- Job: the left end of a car's wiper frame. It joins the frame tube, the wiper shaft's bearing sleeve and the car's body.
- Datum: the sleeve's axis is z, forward; the tube's axis is x.
- Tube: 20 mm outside, 17 mm bore, ending at x = -40.5 and running away along -x.
- Sleeve: 20 mm outside, from 13.5 mm in front of the tube's axis to 54.5 mm behind it.
- Body: an M6 bolt 76.5 mm from the sleeve's axis, 21.5 degrees anticlockwise from +x, on a face 10 mm behind the tube's axis. It may lie 3 mm off along the line to the sleeve.
- Load: a link pulls the shaft 30 mm in front of the tube's axis, with 222 N at each wipe for 1.5 million wipes and 1650 N with a frozen blade.
- Rain and road salt; 50,000 a year.

The frozen blade bends the bracket by 1650 N x 30 mm = 50 N m, so a flat tongue won't do. I draw it from one 2.5 mm S355 blank, then pierce it, drill the sleeve's hole and, once the sleeve is welded in, coat it with zinc flake.

The neck is a hump that rises from the floor to 8.2 mm in front of the tube's axis. It meets the sleeve over 18 mm of height, where the floor alone would give 2.5 mm. It runs on as a U-shaped spigot, 13 mm wide, 13.1 mm high and 34 mm deep in the tube. A pocket on its shoulder and a notch in each leg give the tube's crimp something to lock into. The legs' ends are bevelled by 3 mm to enter the bore.

Toward the bolt the dish has a 9 mm rim and a pressed rib for stiffness. The 13 x 9 mm slot points at the sleeve and gives an M6 bolt 3.5 mm each way. A 5.5 mm drain hole goes through the floor.

The model, in CadQuery:

```python
"""Long bracket."""

from math import cos, dist, radians, sin
import cadquery as cq

TUBE_D = 20
TUBE_WALL = 1.5
SPIGOT_W, SPIGOT_R, SPIGOT_L, SPIGOT_LEAD = 13, 5, 34, 3
SPIGOT_TOP = SPIGOT_R + ((TUBE_D / 2 - TUBE_WALL - SPIGOT_R) ** 2 - (SPIGOT_W / 2 - SPIGOT_R) ** 2) ** 0.5  # once crimped, both shoulders bear on the bore
SPIGOT_FOOT = -4.9  # it slides into the tube with 0.4 of play, which the crimp takes up
CRIMP_AT, CRIMP_TURN, CRIMP_R, CRIMP_DEPTH = (8, 17), 55, 3, 2  # the front groove, from the tube's mouth; it sinks into a pocket of the spigot
LOCK_AT, LOCK_R, LOCK_DEPTH = 19, 2, 1.2  # the tube's rear wall is pressed into a notch in each leg, so far from the mouth
BRACKET_T, RIM_H, RIM_R = 2.5, 9, 4
FLOOR_Z = -10  # the dish's underside is level with the rear of the round tube beyond the crimp
PAD_R = 13  # one thickness of metal stays round the sleeve
BRIM_X = -12  # the neck's brim ends here, and its legs taper from there to the tube's mouth
LONG_END = dict(mouth=40.5, crimp_side=-1, turn=21.5, reach=79.5, r=18.5, taper=40, rim_end=(3, 12.5),
                neck=[(-39.5, -SPIGOT_W / 2, 10), (-24, -12, 20), (3, -6.5, 6.5), (3, 6.5, 6.5), (-24, 10.5, 20), (-39.5, SPIGOT_W / 2, 10)])
SLOT_AT, SLOT_L, SLOT_W = 76.5, 13, 9
DRAIN_AT, DRAIN_D = (59, 12), 5.5
RIB_X, RIB_R, RIB_H = (16, 47), 1, 1.3
SLEEVE_HOLE = 20.3


def polar(start, length, angle):
    return start[0] + length * cos(radians(angle)), start[1] + length * sin(radians(angle))


def outline(corners, arch=None):
    """A closed wire from corners (x, y) or (x, y, radius). With arch, an arc through that point closes it."""
    points = [cq.Vector(c[0], c[1], 0) for c in corners]
    edges = [cq.Edge.makeLine(a, b) for a, b in zip(points, points[1:])]
    if arch:
        edges.append(cq.Edge.makeThreePointArc(points[-1], cq.Vector(arch[0], arch[1], 0), points[0]))
    else:
        edges.append(cq.Edge.makeLine(points[-1], points[0]))
    face = cq.Face.makeFromWires(cq.Wire.assembleEdges(edges))
    for corner in corners:
        if len(corner) == 3:
            vertex = min(face.Vertices(), key=lambda v: dist(v.toTuple()[:2], corner[:2]))
            face = face.fillet2D(corner[2], [vertex])
    return face.outerWire()


def bead(a, b, r):
    """The round-ended rod that presses a straight bead from a to b."""
    length, slant = dist(a, b), r * 0.5 ** 0.5
    return (
        cq.Workplane(cq.Plane(origin=a, xDir=(b[1] - a[1], a[0] - b[0], 0), normal=(0, 0, 1)))
        .moveTo(0, -r)
        .threePointArc((slant, -slant), (r, 0))
        .lineTo(r, length)
        .threePointArc((slant, length + slant), (0, length + r))
        .close()
        .revolve(360, (0, 0, 0), (0, 1, 0))
    )


def front_punch(end, grow):
    """The punch that sinks a crimp's groove, grown by the metal under it."""
    beside, above = polar((0, 0), TUBE_D / 2 + CRIMP_R - CRIMP_DEPTH, CRIMP_TURN)
    return bead(*[(-end["mouth"] - s, end["crimp_side"] * beside, above) for s in CRIMP_AT], CRIMP_R + grow)


def lock_at(end):
    """The centre (x, z) of the rib that drives the rear wall into the spigot's notches."""
    return -end["mouth"] - LOCK_AT, SPIGOT_FOOT - TUBE_WALL + LOCK_DEPTH - LOCK_R


def dish_plan(end, grow):
    """The outside of a dish's rim, which spreads away beside the sleeve, grown all round."""
    reach, r, (x, y) = end["reach"], end["r"], end["rim_end"]
    upper = [(-80, 55), (x - 25, 55, 10), (x, y, 2), (end["taper"], r, 20), (reach, r)]
    lower = [(u, -v, *radius) for u, v, *radius in upper]
    plan = outline(upper[::-1] + lower, (reach + r, 0))
    if grow:
        plan = plan.offset2D(grow)[0]
    return cq.Sketch().face(plan.moved(cq.Location(cq.Vector(0, 0, 0), cq.Vector(0, 0, 1), end["turn"])))


def neck_plan(end, grow):
    """The outside of the neck and its spigot, grown all round."""
    far = -end["mouth"] - SPIGOT_L - 2 * SPIGOT_R
    plan = outline([(far, -SPIGOT_W / 2, SPIGOT_R + 0.3), *end["neck"], (far, SPIGOT_W / 2, SPIGOT_R + 0.3)])
    if grow:
        plan = plan.offset2D(grow)[0]
    return cq.Sketch().face(plan)


def bracket_form(end, grow):
    """The punch that draws a bracket (grow = 0), or the hollow of its die (grow = BRACKET_T)."""
    floor = FLOOR_Z + BRACKET_T - grow
    neck = (  # a rounded hump that rises from the floor at the sleeve, and runs on as the spigot
        cq.Workplane(origin=(0, 0, floor))
        .placeSketch(neck_plan(end, -grow))
        .extrude(SPIGOT_TOP - grow - floor)
        .edges(">Z")
        .fillet(SPIGOT_R - grow)
        .union(cq.Workplane(origin=(0, 0, floor - 5)).box(200, 60, 5, centered=(True, True, False)))
        .edges(cq.selectors.BoxSelector((-99, -29, floor - 1), (99, 29, floor + 1), boundingbox=True))
        .fillet(BRACKET_T + grow)
        .cut(front_punch(end, TUBE_WALL + grow))  # pocket for the crimp
    )
    rib = bead(*[(*polar((0, 0), x, end["turn"]), FLOOR_Z + RIB_H - RIB_R) for x in RIB_X], RIB_R + BRACKET_T - grow)
    return (
        cq.Workplane(origin=(0, 0, floor))
        .placeSketch(dish_plan(end, grow - BRACKET_T))
        .extrude(3 * RIM_H + grow)
        .edges("<Z")
        .fillet(RIM_R + grow)
        .cut(neck)
        .cut(rib)  # stiffening rib
    )


def on_dish(end, x, y):
    """A point along and beside a dish's centre line."""
    return polar(polar((0, 0), x, end["turn"]), y, end["turn"] + 90)


end = LONG_END

tip, wide, last = -end["mouth"] - SPIGOT_L, end["r"] + 3, end["reach"] + end["r"] + 2
edge = [(0, PAD_R), [size + 1 for size in end["rim_end"]], (end["taper"] - 3, wide), (last, wide)]
side = [(last, FLOOR_Z - 1), (last, TUBE_D), (tip, TUBE_D), (tip, SPIGOT_FOOT + SPIGOT_LEAD), (tip + SPIGOT_LEAD, SPIGOT_FOOT),
        (2 - end["mouth"], SPIGOT_FOOT, 8), (BRIM_X, FLOOR_Z + BRACKET_T - 0.5), (BRIM_X, FLOOR_Z - 1)]

# what the trimming dies leave
base = cq.Workplane(origin=(0, 0, FLOOR_Z - 1))
dish_edge = outline([on_dish(end, x, way * y) for way in (-1, 1) for x, y in edge[::-way]])
side_plan = cq.Sketch().face(outline(side)).push([lock_at(end)]).circle(LOCK_R + TUBE_WALL, mode="s")
keep = (
    base.placeSketch(cq.Sketch().face(dish_edge)).extrude(RIM_H + 1)
    .union(cq.Workplane(origin=(0, 0, FLOOR_Z - 1)).circle(PAD_R).extrude(RIM_H + 1))
    .union(cq.Workplane(origin=(0, 0, FLOOR_Z - 1)).placeSketch(neck_plan(end, 0.2)).extrude(3 * RIM_H))
    .intersect(cq.Workplane("XZ", origin=(0, 80, 0)).placeSketch(side_plan).extrude(160))
)

holes = (
    cq.Workplane(origin=(0, 0, -TUBE_D))
    .transformed(rotate=(0, 0, end["turn"]))
    .circle(SLEEVE_HOLE / 2)
    .moveTo(SLOT_AT, 0)
    .slot2D(SLOT_L, SLOT_W)
    .moveTo(*DRAIN_AT)
    .circle(DRAIN_D / 2)
    .extrude(2 * TUBE_D)
)

bracket = bracket_form(end, BRACKET_T).cut(bracket_form(end, 0)).intersect(keep).cut(holes)

result = bracket
```
